- Closes the gear case's bay in the underside of a floor robot and stops the wheel arm when the robot is lifted.
- Datum: robot's middle plane (across), wheel axis at ride height (fore and aft), floor (height).
- Recess in the chassis: 62.7 to 96 mm across, 30.8 ahead to 56.8 behind the axis, 14 to 16.8 high, with a tab-shaped bay in front.
- A 2.2 mm screw goes up at 79.5 across, 35 ahead.
- Behind the recess a slot, 78.2 to 87.3 across, runs on to 59.1 behind, above 16.8 high.
- The gear case's nose, 17 mm wide (70.5 to 87.5 across) with a radius of 15.2, pokes through. It drops 10 mm and moves 1 mm rearward.
- Beside the nose, to 93.2 across, is a round boss 11.1 mm in diameter on the wheel axis. It must come to rest at the end of the drop, with about 4 N.
- On the same axis, the shaft's inner end with a 7 mm clip reaches in to 68.7 across, and the wheel's hub, 9 mm in diameter, starts at 93.5 across. Both drop with the case and must stay clear of the cover.
- Needed: 60,000 a year.

The cover is a 2.8 mm ABS plate, moulded, flush with the underside. A tongue at the rear hooks over the chassis and one screw holds the front, its head sunk 0.7 mm.

A window of 18.2 by 30.6 mm lets the case's nose through with at least 0.5 mm to its left and right, and 0.2 mm behind it at the end of the drop. Its rear edge leans back toward the top, because the nose moves rearward as it drops.

The dropped boss reaches down to the level of the plate's lower face, 14 mm above the floor. A flat plate would stop the arm too early. So the plate is cut away under the boss, and shallow curved saddles, 2 mm deep, bridge the cut from below. The boss lands in the hollow of the saddle beside the window. That saddle is 1.5 mm wide and 2 mm deep under the boss, enough for 4 N. Matching saddles on the other side of the window clear the shaft's end.

The model, in build123d:

```python
"""Right wheel cover, as seen from below with the front up.

x runs outward from the robot's middle plane, y rearward from 35 ahead of the wheel axis, z up from the floor.
"""

import functools
import math
from build123d import *

SKIN = 2.8
WALL = 2.0
THIN = 1.5
DRAFT = 0.8
SMALL_CLEAR = 2.5
FLOOR = 14
AXLE_Y = 35
AXLE_Z = 29.5
PIVOT = (50, 0)
ARM_DROP = 11.5
COVER_X, COVER_Y, COVER_TAB, COVER_SCREW, COVER_WINDOW = (63, 95.8), (4.5, 91.5), 11.6, (79.5, 0), (70, 88.2, 20, 50.6)
TONGUE = (78.5, 87, 93.8)


def disc(x, y, d):
    with BuildSketch() as sketch:
        with Locations((x, y)):
            Circle(d / 2)
    return sketch.sketch


def outline(corners, inset=0):
    """A polygon through corners (x, y, radius), moved inward by inset."""
    points = [Vector(c[0], c[1]) for c in corners]
    hand = math.copysign(1, sum(a.cross(b).Z for a, b in zip(points, points[1:] + points[:1])))
    stops = []
    for k, corner in enumerate(corners):
        a, b = (points[k] - points[k - 1]).normalized(), (points[(k + 1) % len(points)] - points[k]).normalized()
        turn = math.atan2(a.cross(b).Z, a.dot(b))
        at = points[k] + Vector(-a.Y - b.Y, a.X + b.X) * (hand * inset / (1 + a.dot(b)))
        radius = corner[2] - math.copysign(1, turn * hand) * inset if len(corner) > 2 and corner[2] else 0
        run = radius * math.tan(abs(turn) / 2)
        stops.append((at - a * run, at + (b - a).normalized() * radius * (1 / math.cos(turn / 2) - 1), at + b * run) if radius > 0.3 else (at,))
    with BuildSketch() as sketch:
        with BuildLine():
            for before, stop in zip(stops[-1:] + stops, stops):
                Line(before[-1], stop[0])
                if len(stop) > 1:
                    ThreePointArc(*stop)
        make_face()
    return sketch.sketch


def rect(x0, x1, y0, y1, radius=0, inset=0):
    return outline([(x0, y0, radius), (x1, y0, radius), (x1, y1, radius), (x0, y1, radius)], inset)


def merged(*sketches, less=(), within=None):
    with BuildSketch() as sketch:
        add(list(sketches))
        if less:
            add(list(less), mode=Mode.SUBTRACT)
        if within:
            add(within, mode=Mode.INTERSECT)
    return sketch.sketch


def prism(sketch, z0, z1, angle=DRAFT):
    """A sketch at z0 drawn out to z1, narrowing by the draft angle; a negative angle widens it."""
    with BuildPart() as solid:
        extrude(Pos(0, 0, z0) * sketch, amount=abs(z1 - z0), dir=(0, 0, z1 - z0))
        if angle:
            draft([face for face in solid.faces() if abs(face.normal_at().Z) < 0.5], Plane((0, 0, z0), z_dir=(0, 0, z1 - z0)), angle)
    return solid.part


def place(solids, mode=Mode.ADD, twice=False):
    """Adds solids to the piece being built; twice: with their mirror images."""
    solids = solids if isinstance(solids, list) else [solids]
    add(solids + [solid.mirror(Plane.YZ) for solid in solids if twice], mode=mode)


def pad(sketches, z0, z1, angle=DRAFT, twice=False, mode=Mode.ADD):
    place([prism(sketch, z0, z1, angle) for sketch in (sketches if isinstance(sketches, list) else [sketches])], mode, twice)


def pocket(sketches, z0, z1, angle=DRAFT, twice=False):
    pad(sketches, z0, z1, angle, twice, Mode.SUBTRACT)


def across(sketch, x0, x1):
    """A side section (y, z) drawn out along x."""
    with BuildPart() as solid:
        extrude(Plane.YZ.offset(x0) * sketch, amount=x1 - x0, dir=(1, 0, 0))
    return solid.part


def cover_outline(inset=0):
    x, half = COVER_SCREW[0], COVER_TAB / 2
    tip = COVER_SCREW[1] - half
    return outline([(COVER_X[0], COVER_Y[0]), (x - half, COVER_Y[0]), (x - half, tip, half - 0.2), (x + half, tip, half - 0.2), (x + half, COVER_Y[0]),
        (COVER_X[1], COVER_Y[0]), (COVER_X[1], COVER_Y[1]), (COVER_X[0], COVER_Y[1])], inset)


@functools.cache
def make_wheel_cover_right():
    low = AXLE_Z - PIVOT[0] * math.sin(math.radians(ARM_DROP))
    with BuildPart() as cover:
        pad(cover_outline(), FLOOR, FLOOR + SKIN, 0)
        # Saddles that bridge the cuts beside the window; the third takes the gear case's bearing boss when the wheel drops
        for x, chord in ((COVER_X[0], 20), (COVER_WINDOW[0] - THIN, 18), (COVER_WINDOW[1], 18), (COVER_X[1] - WALL, 20)):
            radius = (chord**2 / 4 + WALL**2) / (2 * WALL)
            add(across(merged(disc(AXLE_Y, FLOOR - WALL + radius, 2 * radius), within=rect(0, 70, 0, FLOOR + 0.5)), x, x + (WALL if chord > 18 else THIN)))
        dropped = AXLE_Y + PIVOT[0] * (1 - math.cos(math.radians(ARM_DROP)))
        add(across(disc(dropped, low + 0.2, 11.4), COVER_WINDOW[1] - 1, COVER_X[1] + 1), mode=Mode.SUBTRACT)
        add(across(disc(dropped, low, 8.4), COVER_WINDOW[0] - 2, COVER_WINDOW[0] + 1), mode=Mode.SUBTRACT)
        pocket([rect(x0, x1, AXLE_Y - 4.3, AXLE_Y + 4.3) for x0, x1 in ((COVER_X[0] + WALL, COVER_WINDOW[0] - THIN), (COVER_WINDOW[1] + THIN, COVER_X[1] - WALL))],
            FLOOR - 3, FLOOR + 3, 0)
        x0, x1, y0, y1 = COVER_WINDOW
        add(across(outline([(y0, FLOOR - 1), (y1, FLOOR - 1), (y1, FLOOR + 0.5), (y1 + 1.5, FLOOR + 3), (y0, FLOOR + 3)]), x0, x1), mode=Mode.SUBTRACT)
        # Tongue that hooks into the chassis
        top = FLOOR + SKIN
        add(across(outline([(COVER_Y[1] - 5, top - 1), (COVER_Y[1], top - 1), (COVER_Y[1], top + 0.15), (TONGUE[2], top + 0.25), (TONGUE[2], top + 1.6),
            (COVER_Y[1] - 5, top + 1.6)]), *TONGUE[:2]))
        pocket(disc(*COVER_SCREW, 7), FLOOR - 1, FLOOR + 0.7, 0)
        pocket(disc(*COVER_SCREW, SMALL_CLEAR), FLOOR, FLOOR + 3, 0)
    return cover.part


result = make_wheel_cover_right()
```
